A robot's connector box has a small battery-backed board that must be changed without disturbing the main plugs. Design the lid that closes its opening and carries it.

Origin at the centre of the opening, seen from inside the box, in mm. The opening in the 4 mm panel is 96 wide and 114 high. The panel has M4 threads at (±30, ±63.5). The board hangs inside on four M3 spacers at (±41, ±50), and the lid must earth it through them to the panel.

On the outside, a socket's flange stands 56.5 to the left of the origin. The panel's own screws, with heads of 9.5 mm diameter, stand at (54, ±71) and must stay free. The board weighs well under 1 kg. Splashes and weld dust reach the outside. Quantity: 300 a year.

A flat 2 mm DC01 plate is stiff enough for a light board, and being steel it also makes the earth path. It is laser-cut, tumbled and powder-coated, but left bare under the spacers and screws.

The plate is 108 x 138 mm. That overlaps the opening by 6 mm at the sides and 12 mm above and below, where the M4 screws are, and gives a land for sealant. The left edge stays 2.5 mm from the socket's flange.

The corners have a radius of 12 mm. A square corner would lie under the heads of the panel's screws at (54, ±71); the rounded one clears them by about 1.7 mm, so panel and lid come off independently. The holes are 4.5 mm for the panel's screws and 3.4 mm for the spacers'.

CAD program (build123d, mm):

```python
"""Board cover."""

import functools
import math
from build123d import *

def grid(us, vs):
    return [(u, v) for u in us for v in vs]


def frame(u0, u1, v0, v1, r=0):
    """The corners of a rectangle, rounded by r."""
    return [(u0, v0, r), (u1, v0, r), (u1, v1, r), (u0, v1, r)]


CLEAR = {3: 3.4, 4: 4.5, 5: 5.5, 6: 6.6, 8: 9, 10: 11, 12: 13.5, 16: 18}
BOARD_SPOTS = grid((-41, 41), (-50, 50))
BOARD_COVER, BOARD_COVER_T, BOARD_COVER_SPOTS = frame(-54, 54, -69, 69, 12), 2, grid((-30, 30), (-63.5, 63.5))  # carries the board, and comes off with it
CUT = Mode.SUBTRACT


def point(axis, level, u, v):
    """The point at level along an axis; u and v are the other two coordinates, in the order x, y, z."""
    return Vector({"x": (level, u, v), "y": (u, level, v), "z": (u, v, level)}[axis[-1]])


def outline(corners, place):
    """A closed wire through corners (u, v) or (u, v, radius); place puts a corner into space."""
    spots, runs = [place(*c[:2]) for c in corners], []
    for k, (here, corner) in enumerate(zip(spots, corners)):
        back, on = (spots[k - 1] - here).normalized(), (spots[(k + 1) % len(spots)] - here).normalized()
        r, half = corner[2] if len(corner) > 2 else 0, math.radians(back.get_angle(on)) / 2
        leg = r / math.tan(half)
        runs.append([here + back * leg, here + (back + on).normalized() * (r / math.sin(half) - r), here + on * leg] if r else [here])
    edges = []
    for run, after in zip(runs, runs[1:] + runs[:1]):
        if len(run) == 3:
            edges.append(Edge.make_three_point_arc(*run))
        if (after[0] - run[-1]).length > 1e-5:
            edges.append(Edge.make_line(run[-1], after[0]))
    return Wire(edges)


def section(corners, axis, level):
    return Face(outline(corners, functools.partial(point, axis, level)))


edge = BOARD_COVER
thickness = BOARD_COVER_T
holes = [(CLEAR[4], BOARD_COVER_SPOTS), (CLEAR[3], BOARD_SPOTS)]
windows = ()

with BuildPart() as blank:
    with BuildSketch():
        if isinstance(edge, list):
            add(section(edge, "z", 0))
        else:
            Circle(edge / 2)
        for d, spots in holes:
            with Locations(*spots):
                Circle(d / 2, mode=CUT)
        for window in windows:
            add(section(window, "z", 0), mode=CUT)
    extrude(amount=thickness)

result = blank.part
```
